A projector of up to 25 kg hangs from a tray through a joint that rolls 20 degrees each way and is then locked. This part links the tray to a 40 mm square block that has M5 threads on two opposite faces: at the roll axis, 39 mm below the tray, and 21 mm above that axis. The tray offers two M5 fixings 20 mm apart, in line with the axis. A second fork grips the block's other two faces, turns with it, and also tilts 20 degrees across this part's sides; its legs' inner faces are 20 mm from the centre. The projector's mass lies about 95 mm below the axis. The quantity is 1,000 a year, for dry rooms.

The block needs holding on two faces, so I bend a U from 2 mm S235, 36 mm wide and 44 mm across. It is laser cut, bent with a gooseneck punch, tumbled and powder coated.

Each leg has a 5.5 mm pivot hole and, 21 mm above it, a curved slot. The slot's length lets a 5 mm screw swing 20 degrees each way. Rolled that far, the projector turns the joint with 245 x 95 x sin 20° = 8 N m. That is about 190 N at each of the two locking screws, which friction under a tightened M5 holds.

The legs end 15 mm below the axis and taper from 6 mm below it. At full roll and tilt the other fork's legs sweep past these tips, about 16 mm from the middle. A straight leg, 18 mm to each side, would hit them; the tapered tip is under 15 mm.

The part in FreeCAD (millimetres):

```python
"""Hanger."""

from math import cos, radians, sin, tan

import FreeCAD as App
import Part
from FreeCAD import Vector

SHEET = 2
CLEAR = {3: 3.4, 4: 4.5, 5: 5.5, 6: 6.6, 8: 9}  # clearance holes
SIDES = (-1, 1)
TRAY_Z = 224
GIMBAL_Z, LOCK_R, SWING = 185, 21, 20
KNUCKLE = 40
FORK_W = 36
FORK_TAPER = 6
HANGER_DROP = 15
BRACKET_HOLES = 20


def rounded_block(length, width, height, z, radius):
    """A block standing on z, with its long bottom edges rounded."""
    block = Part.makeBox(length, width, height, Vector(-length / 2, -width / 2, z))
    edges = [
        e
        for e in block.Edges
        if e.BoundBox.ZMax < z + 0.01 and e.BoundBox.YLength < 0.01
    ]
    return block.makeFillet(radius, edges)


def channel(width, height, length):
    """A U of 2 mm sheet, by its outside sizes."""
    inside = rounded_block(length, width - 2 * SHEET, height, SHEET, SHEET)
    return rounded_block(length, width, height, 0, 2 * SHEET).cut(inside)


BRACKET_SCREWS = [(i * BRACKET_HOLES / 2, 0) for i in SIDES]


def make_fork(height, pivot, lock):
    """A U that straddles the knuckle, with a pivot hole and a curved locking slot in each leg. The tips taper, so that the two forks pass at any roll and tilt."""
    across = Vector(0, 2 * KNUCKLE, 0)
    side, shoulder = FORK_W / 2, pivot + FORK_TAPER
    tip = side - (height - shoulder) * tan(radians(SWING))
    half = [(side, 0), (side, shoulder), (tip, height)]
    points = [
        Vector(x, -KNUCKLE, z) for x, z in half + [(-x, z) for x, z in half[::-1]]
    ]
    outline = Part.Face(Part.makePolygon(points + points[:1])).extrude(across)
    tip_edges = [
        e
        for e in outline.Edges
        if e.BoundBox.ZMin > height - 0.01 and e.BoundBox.XLength < 0.01
    ]
    outline = outline.makeFillet(5, tip_edges)

    centre = Vector(0, -KNUCKLE, pivot)
    pivot_hole = Part.makeCylinder(
        CLEAR[5] / 2, 2 * KNUCKLE, centre, Vector(0, 1, 0)
    )

    def polar(r, angle):
        """A point around the pivot."""
        return centre + Vector(r * cos(radians(angle)), 0, r * sin(radians(angle)))

    def slot_tip(angle, turn):
        """The outermost point of a rounded slot end."""
        return polar(LOCK_R, angle) + polar(CLEAR[5] / 2, angle + turn) - centre

    reach = SWING - (CLEAR[5] - 5) / 2 / radians(LOCK_R)
    start, end = lock - reach, lock + reach
    inner, outer = LOCK_R - CLEAR[5] / 2, LOCK_R + CLEAR[5] / 2
    arcs = [
        Part.Arc(polar(inner, start), polar(inner, lock), polar(inner, end)),
        Part.Arc(polar(inner, end), slot_tip(end, 90), polar(outer, end)),
        Part.Arc(polar(outer, end), polar(outer, lock), polar(outer, start)),
        Part.Arc(polar(outer, start), slot_tip(start, -90), polar(inner, start)),
    ]
    slot = Part.Face(Part.Wire([a.toShape() for a in arcs])).extrude(across)
    return (
        channel(KNUCKLE + 2 * SHEET, height, FORK_W)
        .common(outline)
        .cut(pivot_hole)
        .cut(slot)
    )


drop = TRAY_Z - GIMBAL_Z
screw_holes = [
    Part.makeCylinder(CLEAR[5] / 2, SHEET, Vector(x, y, -SHEET))
    for x, y in BRACKET_SCREWS
]
hanger = (
    make_fork(drop + HANGER_DROP, drop, 270)
    .rotated(Vector(0, 0, 0), Vector(0, 0, 1), 90)
    .rotated(Vector(0, 0, 0), Vector(1, 0, 0), 180)
    .cut(screw_holes)
    .removeSplitter()
)

result = hanger
Part.show(result)
```
